The outer end of an aluminium pallet rail needs a support. The rail is 100 mm wide and its underside is 105 mm above the floor. A 6 mm aluminium plate lies on the floor below and is anchored there.

A 3 mm end cover will lie flat against the support's outer face, from 7 mm above the floor up. It is held by two M6 screws: one on the centre line 24 mm above the floor, the other 88 mm up and 25 mm to the left, seen from outside. The cover goes on last, when the inside is closed.

People will step on the rail, so count on 1 kN straight down, besides knocks from pallets. There are two rails in a cell and 200 cells a year. Along the rail there is room for 80 mm.

Between floor plate and rail there are 105 − 6 = 99 mm, and that is the length. A piece of hollow section, 100 x 50 x 3 mm, stands upright in the gap. Its wide side matches the rail, so the cover finds one flat face, and both ends are welded. No bead may stand out of the outer face, as the cover lies there down to 1 mm above the floor plate; so the foot is welded on its other three sides only. 6061 suits the parts that it is welded to.

Strength is no issue: about 840 mm² of metal carry 1 kN with 1.2 MPa. The 50 mm depth gives a broad foot against knocks along the rail.

The 3 mm wall is too thin for M6 threads and the inside can't be reached, so two 9 mm holes take rivet nuts. From the sawn lower end they lie at 18 and 82 mm. The piece is sawn and drilled in a jig.

The model, in build123d:

```python
"""Rail leg. Z = 0 is its lower end, 6 mm above the floor; the cover lies against the +Y face."""

import math
from dataclasses import dataclass
from build123d import *

RAIL = 100
RAIL_WALL = 3
RAIL_TOP = 205
RAIL_LEG_W = 50
SHOE_T = 6
RAIL_END_SCREWS = ((25, 88), (0, 24))
PITCH = {3: 0.5, 4: 0.7, 5: 0.8, 6: 1, 8: 1.25, 10: 1.5, 12: 1.75, 16: 2, 20: 2.5}
RIVET_NUT = {4: (6, 9), 5: (7, 10), 6: (9, 12)}  # diameter, and length as set


def segments(corners):
    """A closed outline as (start, end, arc centre or None). A corner is (u, v), (u, v, chamfer) or (u, v, -radius)."""
    ends = []
    for before, corner, after in zip([corners[-1], *corners], corners, [*corners[1:], corners[0]]):
        p, size = Vector(*corner[:2]), corner[2] if len(corner) > 2 else 0
        back, on = (Vector(*before[:2]) - p).normalized(), (Vector(*after[:2]) - p).normalized()
        half = math.acos(max(-1, min(1, back.dot(on)))) / 2
        leg = size if size >= 0 else -size / math.tan(half)
        ends.append((p + back * leg, p + on * leg, p + (back + on).normalized() * (-size / math.sin(half)) if size < 0 else None))
    out = []
    for (a, b, centre), (c, _, _) in zip(ends, [*ends[1:], ends[0]]):
        out += [s for s in ((a, b, centre), (b, c, None)) if (s[0] - s[1]).length > 1e-6]
    return out


def outline(corners, plane=Plane.XY):
    """The sketch inside such an outline."""
    with BuildSketch(plane) as sketch:
        with BuildLine():
            for a, b, centre in segments(corners):
                if centre is None:
                    Line(a, b)
                else:
                    ThreePointArc(a, centre + ((a + b) / 2 - centre).normalized() * (a - centre).length, b)
        make_face()
    return sketch.sketch


def radii(profile):
    return [(d / 2, *rest) for d, *rest in profile]


def half_section(profile):
    """The sketch of a turned piece, from corners given as (diameter, z)."""
    return outline(radii(profile), Plane.XZ)


def box_section(w, h, wall):
    with BuildSketch() as sketch:
        RectangleRounded(w, h, 2 * wall)
        RectangleRounded(w - 2 * wall, h - 2 * wall, wall, mode=Mode.SUBTRACT)
    return sketch.sketch


def frame(origin, z, x):
    return Plane(origin, x_dir=x, z_dir=z).location


@dataclass
class Holes:
    places: list
    d: float
    depth: float
    kind: str = "drill"  # or tap, ream
    blind: bool = False
    bore: tuple = ()  # counterbore: diameter, depth
    sink: float = 0  # countersink, 90 degrees
    tip: float = 0  # the cone that the drill leaves in the floor

    @property
    def core(self):
        return round(self.d - PITCH[self.d], 1) if self.kind == "tap" else self.d

    @property
    def core_depth(self):
        return self.depth + (2 * PITCH[self.d] if self.kind == "tap" and self.blind else 0)


def for_rivet_nuts(places, m, depth):
    return Holes(places, RIVET_NUT[m][0], depth)


def hole_profile(h):
    floor = [(0, -h.core_depth), (h.core, -h.core_depth), (h.core, -h.depth)] if h.core_depth > h.depth else [(0, -h.depth - h.tip)]
    if h.sink:
        mouth = [(h.d, (h.d - h.sink) / 2), (h.sink + 0.4, 0.2), (0, 0.2)]
    else:
        mouth = [(h.d, -h.bore[1]), (h.bore[0], -h.bore[1]), (h.bore[0], 0), (0, 0)] if h.bore else [(h.d, 0), (0, 0)]
    return [*floor, (h.d, -h.depth), *mouth]


def drill(patterns):
    """Cuts named hole patterns into the piece that is being built."""
    for h in patterns.values():
        hole = make_turned(hole_profile(h))
        with Locations(*h.places):
            add(hole, mode=Mode.SUBTRACT)


def make_turned(profile, holes=None):
    """Any piece that is a revolved section with holes."""
    with BuildPart() as piece:
        revolve(half_section(profile), Axis.Z)
        drill(holes or {})
    return piece.part


RAIL_LEG_L = RAIL_TOP - RAIL - SHOE_T


def rail_leg_holes():
    return {"cover": for_rivet_nuts([frame((x, RAIL_LEG_W / 2, z - SHOE_T), (0, 1, 0), (1, 0, 0)) for x, z in RAIL_END_SCREWS], 6, RAIL_WALL)}


w = RAIL
h = RAIL_LEG_W
wall = RAIL_WALL
length = RAIL_LEG_L
holes = rail_leg_holes()

with BuildPart() as piece:
    extrude(box_section(w, h, wall), length)
    drill(holes or {})

result = piece.part
```
